- Swings the load rollers down out of a pallet truck's fork to lift its tip. One in each fork, 400 a year.
- Datum: the arm's pivot, x rearward, z up, fork lowered. It swings 48° downward.
- Pivot: a fixed 20 shaft with two bushes, 23 outside and 25 long, between fork strips 122 apart.
- Pull rod: an eye 40 wide on a 20 pin at (-33.5, -25.3), pulling rearward with 50 kN. The eye runs back under the pivot, and is hollowed there to a radius of 20 about it.
- Roller bogie: 94 wide, on a 20 pin at (-169, -26), pushing up with 8.2 kN. Its rear roller, 70 wide, reaches back to x = -77.
- An 8 dowel on each side at (-157.4, -1.1) limits the bogie's tilt.
- The fork's top plate is 13 above the pivot. A window 36 long and 124 wide over the pivot gives 19 there. The floor is 66 below.
- It works close to the floor, in dust and grit.

Fifty kilonewtons at the rod and a roller between the arm's sides call for a fork shape: a hub, two outer prongs for the bogie and two inner ears for the rod. As a weldment that is five pieces with highly loaded seams at the hub. Investment casting in 42CrMo4 gives it whole, and 400 a year carries the wax tool.

The hub is 36 across and 120 long, which leaves 1 at each strip and fits up into the window. The prongs are 12 thick and 96 apart inside, 1 clear of the bogie each side. The ears are also 12 thick, 41 apart for the 40 wide eye. The rod's pin enters through holes in the prongs, so these are deep there.

At that hole each prong keeps a section modulus of about 2,900 mm³ and carries 4.1 kN at 135: some 190 MPa, which tempered 42CrMo4 takes.

The casting is solid at the holes. All bores are drilled and reamed in one jig, so they stay parallel.

In a sharp inside corner a casting tears as it cools, and each lift then works on the crack. So the prongs and ears meet the hub with a radius of 2. Between the ears it rises to 20 from the pivot, where the hollow of the rod's eye begins, and passes the eye's edge by 0.5. It ends at the sides of the prongs and ears: carried on over the hub, it would stand 1 above the fork.

The model, in build123d:

```python
"""Wheel arm."""

import math
from build123d import *

SIDES = (-1, 1)


def polar(origin, length, angle):
    return origin[0] + length * math.cos(math.radians(angle)), origin[1] + length * math.sin(math.radians(angle))


def slope(a, b):
    return math.degrees(math.atan2(b[1] - a[1], b[0] - a[0]))


FORK_TOP = 85
FORK_T = 6
ARM_AT = (-800, 66)
BOGIE_AT = (-969, 40)
CRANK_PIN = polar(ARM_AT, 42, 217)
CHEEK_T = 12
CHEEK_IN = 20.5
SHAFT_D = 20
DOWEL_D = 8
PIVOT_BUSH_OD = 23
HUB_D = 36
WHEEL_ARM_W = 120
PRONG_IN = 48
EYE_R = 16
CAST_R = 2  # in the inside corners at the hub
BOGIE_H = 38
BOGIE_SWING = (-8, 58)  # against its arm; a dowel in each prong meets the bogie plate's upper edge at both ends
BOGIE_STOP = polar(BOGIE_AT, (BOGIE_H + DOWEL_D) / 2 / math.cos(math.radians((BOGIE_SWING[1] - BOGIE_SWING[0]) / 2)), 90 - sum(BOGIE_SWING) / 2)


def lobed(*circles):
    """The outline that is drawn tight round circles (x, y, radius) and plain corners (x, y), anticlockwise."""
    circles = [(*c, 0)[:3] for c in circles]
    ways = [slope(a, b) - math.degrees(math.acos((a[2] - b[2]) / math.dist(a[:2], b[:2]))) for a, b in zip(circles, circles[1:] + circles[:1])]
    with BuildSketch() as flat:
        with BuildLine():
            for k, (a, b) in enumerate(zip(circles, circles[1:] + circles[:1])):
                Line(polar(a, a[2], ways[k]), polar(b, b[2], ways[k]))
                if a[2]:
                    CenterArc(a[:2], a[2], ways[k - 1], (ways[k] - ways[k - 1]) % 360)
        make_face()
    return flat.sketch


def holes(d, *places):
    """Circles of that diameter, to cut holes with."""
    with BuildSketch() as flat:
        with Locations(*places):
            Circle(d / 2)
    return flat.sketch


def across(y):
    """The side view's plane at that y; it faces -y."""
    return Plane.XZ.offset(-y)


def arm_lobes():
    """The wheel arm's crank pin, bogie pin and stop, from its pivot."""
    return [(x - ARM_AT[0], z - ARM_AT[1]) for x, z in (CRANK_PIN, BOGIE_AT, BOGIE_STOP)]


def side_views(inset=0):
    """The outlines of an ear and of a prong, drawn in by that much."""
    crank, bogie, stop = arm_lobes()
    eye, top = EYE_R - inset, FORK_TOP - FORK_T - 1 - ARM_AT[1] - inset
    ear = lobed((0, 0, HUB_D / 2 - inset), (*crank, eye))
    with BuildSketch() as prong:
        add([ear, lobed((0, 0, top), (*stop, 10 - inset), (*bogie, eye), (*crank, eye))])
        fillet(prong.vertices().sort_by_distance((-HUB_D / 2, top, 0))[0], CAST_R)  # where its top edge meets the hub
    return ear, prong.sketch


def cast_root(view, y, way):
    """Rounds the corner between the hub and a face at that y, which looks that way along y; it ends at the outline."""
    sunk = 0.99 * CAST_R  # a hair into the hub and the face, so that they join cleanly
    rim, edge = HUB_D / 2 + sunk, y + way * sunk
    with BuildPart() as root:
        with BuildSketch():
            with Locations((rim / 2, edge - way * CAST_R)):
                Rectangle(rim, 2 * CAST_R)
            with Locations((rim, edge)):
                Circle(CAST_R, mode=Mode.SUBTRACT)
        revolve(axis=Axis.Y)
        extrude(across(y) * view, amount=2 * CAST_R, both=True, mode=Mode.INTERSECT)
    return root.part


def wheel_arm_casting():
    """The prongs stay under the fork's top, and are deep enough for the hole that the crank's pin goes in by."""
    ear, prong = side_views()
    ear_root, prong_root = side_views(0.1)  # the roundings run out just inside the edges
    with BuildPart() as arm:
        Cylinder(HUB_D / 2, WHEEL_ARM_W, rotation=(90, 0, 0))
        for side in SIDES:
            extrude(across(side * (WHEEL_ARM_W / 2 + PRONG_IN) / 2) * prong, amount=(WHEEL_ARM_W / 2 - PRONG_IN) / 2, both=True)
            extrude(across(side * (CHEEK_IN + CHEEK_T / 2)) * ear, amount=CHEEK_T / 2, both=True)
            add(cast_root(prong_root, side * PRONG_IN, -side))
            add(cast_root(ear_root, side * CHEEK_IN, -side))
            add(cast_root(ear_root, side * (CHEEK_IN + CHEEK_T), side))
    return arm.part


crank, bogie, stop = arm_lobes()
with BuildPart() as arm:
    add(wheel_arm_casting())
    with BuildSketch(Plane.XZ):
        Circle(PIVOT_BUSH_OD / 2)
        add(holes(SHAFT_D, crank, bogie))
        add(holes(DOWEL_D, stop))
    extrude(amount=WHEEL_ARM_W, both=True, mode=Mode.SUBTRACT)

result = arm.part
```
